Five lift-out rinse baths in a slide stainer stand in a row on a common pipe that feeds them tap water, at most 1 bar and 4 l/min in all. From the left end plate of the basin around it, the baths' centreline and the plane they rest on, the pipe's ends are closed by plates 567 mm apart; upright spigots with an 8 mm foot and an 11.8 mm shoulder stand at 38, 136, 234, 332 and 430 mm; the bath feet reach 3 mm down on both sides of the pipe, 38.7 mm apart; a 9.5 mm feed pipe arrives from the rear at 293 mm, 9.5 mm down; and the basin's floor is 33 mm down or more, of which 10 mm must stay open for waste water. A full bath weighs 7 N and is pushed on with up to 20 N; 200 pipes are needed a year.

This part is both a water main and a bench, so I use a rectangular tube: its flat top carries the baths and seats the spigots' shoulders. Stainless 304 suits the wet basin and welds to spigots, feed pipe and end plates. The tube is only sawn to 567 mm and drilled.

The 38.1 mm width fits between the bath feet with 0.3 mm a side, so the baths cannot twist on their spigots. The 19.05 mm height leaves 14 mm above the basin's floor.

Five full baths and one push make 55 N. Even if all of it acted at mid-length, the tube would sag 55 x 567³ / (48 x 193,000 x 10,400) = 0.1 mm. At 1 bar the 1.6 mm wall sees 0.1 x 34.9² / (2 x 1.6²) = 24 MPa across its wide side.

The bore is 553 mm², so 4 l/min moves at only 0.12 m/s and all five spigots see nearly the same pressure. The feed hole is in the rear wall, between the third and fourth spigots.

CAD program (OpenSCAD, mm):

```openscad
// Manifold, drawn about the stainer's front left corner on the bench: x to the right, y to the rear, z up.
// The left end plate is at x = 298, the baths' centreline at y = 444, and the plane they rest on at z = 103.

$fn = 96;
eps = 0.01;

PITCH_X = 98;
PITCH_Y = 120;
COLS = [for (i = [0:6]) 150 + PITCH_X * i];
ROWS = [for (j = [0:3]) 84 + PITCH_Y * j];
BASIN_X = [298, 865];
MAIN_TOP = 103;
MAIN_W = 38.1;
MAIN_H = 19.05;
MAIN_WALL = 1.6;
FEED = [591, MAIN_TOP - MAIN_H / 2];
SOCKET_X = -10;  // spigots stand left of the baths' centres, so that a bath turned round hits what stands to its left and cannot go on

SPIGOTS = [for (i = [2:len(COLS) - 1]) [COLS[i] + SOCKET_X, ROWS[3], MAIN_TOP]];

function both(middle, half) = [middle - half, middle + half];

module block(xs, ys, zs) {
    translate([xs[0], ys[0], zs[0]])
        cube([xs[1] - xs[0], ys[1] - ys[0], zs[1] - zs[0]]);
}

difference() {
    block(BASIN_X, both(ROWS[3], MAIN_W / 2), both(FEED[1], MAIN_H / 2));

    // bore, open at both ends
    block(BASIN_X + [-eps, eps],
          both(ROWS[3], MAIN_W / 2 - MAIN_WALL),
          both(FEED[1], MAIN_H / 2 - MAIN_WALL));

    // spigot holes in the top wall
    for (place = SPIGOTS)
        translate(place - [0, 0, MAIN_WALL + eps])
            cylinder(d = 8.1, h = MAIN_WALL + 2 * eps);

    // feed hole in the back wall
    translate([FEED[0], ROWS[3] + MAIN_W / 2 + eps, FEED[1]])
        rotate([90, 0, 0])
            cylinder(d = 9.6, h = MAIN_WALL + 2 * eps);
}
```
